- Last stop of a robot's shoulder joint: if control fails, a rib on the swinging arm runs into it.
- Energy to absorb at full speed with full load: 815 J. The piece may be spent in doing so, but must then be renewable.
- The drive's rated 1,225 N m, pushing against it, must leave it undamaged.
- It stands in an iron turret wall, 134 mm from the joint's axis and parallel to it. Datum: the seat face there. The hole is bored to suit; a grease pocket lies 40 mm below the face.
- The rib's edge begins 24 mm above the face. The arm passes 45 mm above it.
- A polyurethane sleeve, 34 mm outside and 38 mm long, softens light contacts. It is bored to suit and must not slide off.
- 600 a year, plus spares.

Since the stop may be spent, the cheapest absorber is a soft steel pin that bends. S355 stretches far before it breaks; a hardened pin would snap or pass the blow to the casting.

The diameter follows from the energy. At 24 mm the plastic moment is about 450 MPa × 24³ / 6 = 1.04 kN m, so 815 J bend it by about 45°. With the rib's edge 24 mm above the seat, the force is at most 43 kN. A crash test must confirm this.

Rated torque pushes with 1,225 / 0.134 = 9.1 kN. Even at the pin's top, a 42 mm lever, that is about 283 MPa, so the pin stays straight.

It is turned in one piece. 34 mm sit in the wall with 0.06 mm of interference, short of the grease pocket. 38 mm stand free for the sleeve, and a 30 × 4 mm head keeps the sleeve on. The top ends 42 mm above the face, clear of the arm. Chamfers of 1 mm lead it into the hole.

The hole is blind, so a bent pin can't be driven out from behind. It is sawn off at the face. The soft stub is then drilled, tapped M16 and drawn out by a screw that pulls against a piece of tube on the seat face.

The model, in CadQuery:

```python
"""J2 stop pin."""

import cadquery as cq


def stop_pin(diameter, sunk, free, press, edge=1):
    """A pin of tough, soft steel that is pressed in under z = 0. An overrun bends it, and it is then renewed."""
    head_diameter, head_height = STOP_PIN_HEAD
    shank = (
        cq.Workplane("XY", origin=(0, 0, -sunk))
        .circle((diameter + press) / 2)
        .extrude(sunk + free)
        .faces("<Z").edges().chamfer(edge)
    )
    head = (
        cq.Workplane("XY", origin=(0, 0, free))
        .circle(head_diameter / 2)
        .extrude(head_height)
        .faces("<Z or >Z").edges().chamfer(edge)
    )
    return shank.union(head)


J2_STOP_PIN = (24, 34, 38, 0.06)  # 815 J bend it by 45 degrees at 43 kN
STOP_PIN_HEAD = (30, 4)

result = stop_pin(*J2_STOP_PIN)
```
